The front end of a 30 kg servo motor bolts it to a robot's 220 mm square face, with a 200 mm register and four M12 threads on a 235 mm circle, on the diagonals, and carries the shaft's fixed bearing under 1,620 N, running 60 K above room temperature. Measured rearward from that face, the 35 x 80 x 21 bearing starts at 12, clamped by a 105 mm disc with four M5 screws on a 93 mm circle; a 52 x 7 oil seal ends at 4.5; a circlip, 46.2 across when spread, must reach the shaft at 10.5 from the front; and the aluminium frame starts at 21, with a 192 H6 register 8 deep for a 2 mm O-ring, and M8 threads at (100, 47) and its quarter turns, seen from the rear. Windings fill 63 to 87 mm radius from 30.5 on. The yearly need is 3,000.

The flange has to keep a bearing, a seal and two registers true to each other, hot and cold. Grey iron suits this: an aluminium seat would outgrow the 80 mm ring by 80 x 11e-6 x 60 = 0.05 mm. Sand casting gives the shape, with 1° draft and 2.5 mm of stock on the turned faces.

The plate is 16 mm thick. Inside the pilot, a 9 mm web with six ribs joins the bearing's hub to the outer ring. The bearing's seat ends at 32.8, so the ring stands 0.2 mm proud and the disc clamps it; a recess 2 mm deep centres the disc.

Ahead of the bearing, the bore is 68 mm for the circlip, then 48 mm, through which the spread circlip passes. The M8 heads are sunk 9 mm and stay below the mounting face. The rear spigot is 191.98 mm across and 7 long, with the O-ring's groove in it.

CAD program (CadQuery, mm):

```python
"""Front flange."""

import math
import cadquery as cq

SAND_DRAFT = 1
SAND_STOCK = 2.5
LEAD_IN = 0.5
PITCH = {2: 0.4, 3: 0.5, 4: 0.7, 5: 0.8, 6: 1, 8: 1.25}
TAP_DRILL = {2: 1.6, 3: 2.5, 4: 3.3, 5: 4.2, 6: 5, 8: 6.8}
CLEAR = {2: 2.4, 3: 3.4, 4: 4.5, 5: 5.5, 8: 9}
DRILL_POINT = 140
FLANGE_SIDE, FLANGE_CORNER_D, FLANGE_T = 220, 270, 16
MOUNT_PCD, MOUNT_D, MOUNT_SPOT_D, MOUNT_SPOT_DEEP = 235, 13.5, 20, 1.5
JACK_HOLE = (77, 100)  # M6, in each corner
SEAT_R, SEAT_LUG = 106, (28, 57)  # the raised seat for the frame, and its lugs along each side
PILOT_D, PILOT_H = 200, 4
DISH_R, DISH_FLOOR = (60, 86), -1  # cast recess inside the pilot
WEB_AT, FLANGE_HUB_R, RIB_T, RIB_TOP = 8, 56, 6, 20
SEAL_OD = 52
SEAL_FACE = -3
SEAL_FLOOR = 4.5
SEAL_LIP_D, CLIP_ROOM_D, CLIP_ROOM_AT = 48, 68, 7  # the bearing's circlip goes in through the seal's bore
FRONT_BOLT_AT, FRONT_BOLT_BORE = 9, 14
FRAME_AT = 21
BOLT = (100, 47)  # M8, in one corner of each side
REGISTER_D = 192
SPIGOT_L = 7
SPIGOT_PLAY = 0.02
RING_R = 88
O_GROOVE_D = 188.8
O_GROOVE_W = 2.65
O_GROOVE_FROM = 2
FRONT_BEARING = (35, 80, 21)
FRONT_BEARING_AT = 12
RETAINER_D = 105
RETAINER_PCD = 93
RETAINER_GAP = 0.2
RETAINER_THREAD = 12
RETAINER_PLAY, RETAINER_RECESS = 0.4, 2
RETAINER_AT = FRONT_BEARING_AT + FRONT_BEARING[2]
RETAINER_FLOOR = RETAINER_AT - RETAINER_GAP
FLANGE_HUB_AT = RETAINER_FLOOR + RETAINER_RECESS
CORNERS = (0, 90, 180, 270)


def lean(height, degrees):
    return height * math.tan(math.radians(degrees))


def turned(point, degrees):
    c, s = math.cos(math.radians(degrees)), math.sin(math.radians(degrees))
    return (point[0] * c - point[1] * s, point[0] * s + point[1] * c)


def ring_of(count, pcd, start=0):
    return [turned((pcd / 2, 0), start + 360 * k / count) for k in range(count)]


BOLTS, JACK_HOLES = ([turned(p, a) for a in CORNERS] for p in (BOLT, JACK_HOLE))
MOUNT_HOLES, RETAINER_SCREWS = ring_of(4, MOUNT_PCD, 45), ring_of(4, RETAINER_PCD, 45)


def round_body(*corners):
    """A round body, revolved from its half section: corners are (radius, z), or (radius, z, fillet)."""
    half = cq.Sketch().polygon([c[:2] for c in (*corners, corners[0])])
    for r, z, radius in (c for c in corners if len(c) == 3):
        half = half.reset().vertices(cq.selectors.NearestToPointSelector((r, z, 0))).fillet(radius)
    return cq.Workplane("XZ").placeSketch(half.reset()).revolve(360, (0, 0, 0), (0, 1, 0))


def drilled_depth(size, thread):
    return thread + 2.5 * PITCH[size]


def blind_thread(size, thread):
    """A tapped hole that goes down from z = 0: the thread, the drilled run-out and the drill's point."""
    r, deep = TAP_DRILL[size] / 2, drilled_depth(size, thread)
    return round_body((0, 0), (size / 2, 0), (size / 2, -thread), (r, -thread), (r, -deep), (0, -deep - lean(r, 90 - DRILL_POINT / 2)))


def spigot_corners(face, way):
    """The spigot that centres a casting in the frame, with its O-ring groove; it stands toward way from face."""
    r, root, groove_end = (REGISTER_D - SPIGOT_PLAY) / 2, O_GROOVE_D / 2, O_GROOVE_FROM + O_GROOVE_W
    steps = [(r, 0), (r, O_GROOVE_FROM), (root, O_GROOVE_FROM), (root, groove_end), (r, groove_end), (r, SPIGOT_L - LEAD_IN), (r - LEAD_IN, SPIGOT_L)]
    return [(radius, face + way * z) for radius, z in steps]


def flange_outline():
    return (
        cq.Sketch()
        .rect(FLANGE_SIDE, FLANGE_SIDE)
        .circle(FLANGE_CORNER_D / 2, mode="i")
        .reset()
        .vertices()
        .fillet(8)
        .reset()
    )


def seat_outline(half):
    """The round seat with two lugs along each side, which reach out to half."""
    lug_at, lug_w = sum(SEAT_LUG) / 2, SEAT_LUG[1] - SEAT_LUG[0]
    inside = SEAT_R - 1
    return (
        cq.Sketch()
        .circle(SEAT_R - 0.1)
        .push([(0, lug_at), (0, -lug_at)])
        .rect(2 * half, lug_w)
        .push([(lug_at, 0), (-lug_at, 0)])
        .rect(lug_w, 2 * half)
        .reset()
        .clean()
        .vertices(">X or <X or >Y or <Y")
        .fillet(2)
        .reset()
        .vertices(cq.selectors.BoxSelector((-inside, -inside, -1), (inside, inside, 1)))
        .fillet(3)
        .reset()
    )


def flange_casting():
    """Grey iron, parted at the mounting face, with stock on all that is turned."""
    k, half = SAND_STOCK, FLANGE_SIDE / 2 - lean(FLANGE_T, SAND_DRAFT)
    front, hub_front, ring_top, hub_top = -PILOT_H - k, SEAL_FACE - k, FRAME_AT + SPIGOT_L + k, FLANGE_HUB_AT + k
    eye, room, spigot, pilot = SEAL_LIP_D / 2 - k - 0.5, FRONT_BEARING[1] / 2 - k - 0.5, REGISTER_D / 2 + k, PILOT_D / 2 + k
    seat_from, seat_h = (0, 0, FLANGE_T - 2), FRAME_AT + k - FLANGE_T + 2

    plate = (
        cq.Workplane("XY")
        .placeSketch(flange_outline())
        .extrude(FLANGE_T, taper=SAND_DRAFT)
        .faces(">Z")
        .edges()
        .fillet(1.5)
    )
    stock = cq.Workplane("XY").placeSketch(flange_outline()).extrude(-k, taper=SAND_DRAFT)
    seat = cq.Workplane("XY", origin=seat_from).circle(SEAT_R).extrude(seat_h, taper=SAND_DRAFT)
    lugs = cq.Workplane("XY", origin=seat_from).placeSketch(seat_outline(half - 0.1)).extrude(seat_h, taper=SAND_DRAFT)
    middle = round_body(
        (eye, 0), (eye + 0.3, hub_front), (DISH_R[0] - 2, hub_front), (DISH_R[0], DISH_FLOOR, 3), (DISH_R[1], DISH_FLOOR, 3), (DISH_R[1] + 2, front),
        (pilot, front), (pilot + 0.2, -k - 2), (pilot + 2.2, -k), (pilot + 2.2, FRAME_AT + k), (spigot + 2.2, FRAME_AT + k), (spigot + 0.2, FRAME_AT + k + 2), (spigot, ring_top),
        (RING_R + 0.8, ring_top), (RING_R, WEB_AT, 4),
        (FLANGE_HUB_R + 0.8, WEB_AT, 4), (FLANGE_HUB_R, hub_top), (room + 0.5, hub_top), (room, FRONT_BEARING_AT + k, 3),
        (eye + 0.5, FRONT_BEARING_AT + k - 4))
    ribs = (
        cq.Workplane("XY", origin=(0, 0, WEB_AT - 1))
        .polarArray((FLANGE_HUB_R + RING_R) / 2, 0, 360, 6)
        .rect(RING_R - FLANGE_HUB_R + 6, RIB_T + 1)
        .extrude(RIB_TOP - WEB_AT + 1, taper=2 * SAND_DRAFT)
    )

    def at_rib_foot(edge):
        """Where a rib's flanks meet the web, the hub and the ring."""
        c = edge.Center()
        return (
            edge.geomType() != "CIRCLE"
            and FLANGE_HUB_R - 0.5 < math.hypot(c.x, c.y) < RING_R + 1
            and WEB_AT - 1 < c.z < RIB_TOP - 1
        )

    return (
        plate.union(stock)
        .union(seat)
        .edges(cq.selectors.NearestToPointSelector((0, 0, FLANGE_T)))
        .fillet(2)
        .union(lugs)
        .cut(cq.Workplane("XY").cylinder(100, RING_R + 4))
        .union(middle)
        .union(ribs)
        .edges()
        .filter(at_rib_foot)
        .fillet(2)
    )


FLANGE_FRONT = [(PILOT_D / 2 - LEAD_IN, -PILOT_H), (PILOT_D / 2, -PILOT_H + LEAD_IN), (PILOT_D / 2, 0)]
FLANGE_SEAL_BORE = [(SEAL_OD / 2 + LEAD_IN, SEAL_FACE), (SEAL_OD / 2, SEAL_FACE + 1.5), (SEAL_OD / 2, SEAL_FLOOR), (SEAL_LIP_D / 2, SEAL_FLOOR)]
RECESS_R = (RETAINER_D + RETAINER_PLAY) / 2
FLANGE_BEARING_BORE = [
    (RECESS_R + LEAD_IN, FLANGE_HUB_AT), (RECESS_R, FLANGE_HUB_AT - LEAD_IN), (RECESS_R, RETAINER_FLOOR),
    (FRONT_BEARING[1] / 2 + LEAD_IN, RETAINER_FLOOR), (FRONT_BEARING[1] / 2, RETAINER_FLOOR - LEAD_IN), (FRONT_BEARING[1] / 2, FRONT_BEARING_AT),
    (CLIP_ROOM_D / 2, FRONT_BEARING_AT), (CLIP_ROOM_D / 2, CLIP_ROOM_AT), (SEAL_LIP_D / 2, CLIP_ROOM_AT)]

far, dish, between = FLANGE_CORNER_D, sum(DISH_R) / 2, (FLANGE_HUB_R + RING_R) / 2
turning = round_body(
    (0, -20), (far, -20), (far, 0), *FLANGE_FRONT[::-1], (dish, -PILOT_H), (dish, SEAL_FACE), *FLANGE_SEAL_BORE, *FLANGE_BEARING_BORE[::-1], (between, FLANGE_HUB_AT),
    (between, FRAME_AT + SPIGOT_L), *spigot_corners(FRAME_AT, 1)[::-1], (far, FRAME_AT), (far, 50), (0, 50))
retainer_thread = blind_thread(5, RETAINER_THREAD).val()

flange = (
    flange_casting()
    .cut(turning)
    .copyWorkplane(cq.Workplane("XY", origin=(0, 0, FLANGE_T + 1)))
    .pushPoints(MOUNT_HOLES)
    .cboreHole(MOUNT_D, MOUNT_SPOT_D, 1 + MOUNT_SPOT_DEEP, FLANGE_T + 2)
    .pushPoints(JACK_HOLES)
    .hole(6, FLANGE_T + 2)
    .copyWorkplane(cq.Workplane("XY", origin=(0, 0, FRAME_AT + 1)))
    .pushPoints(BOLTS)
    .hole(CLEAR[8], FRAME_AT + 2)
    .copyWorkplane(cq.Workplane("XY"))
    .pushPoints(BOLTS)
    .circle(FRONT_BOLT_BORE / 2)
    .cutBlind(FRONT_BOLT_AT)
    .copyWorkplane(cq.Workplane("XY", origin=(0, 0, RETAINER_FLOOR)))
    .pushPoints(RETAINER_SCREWS)
    .cutEach(lambda loc: retainer_thread.moved(loc), True)
)

result = flange
```
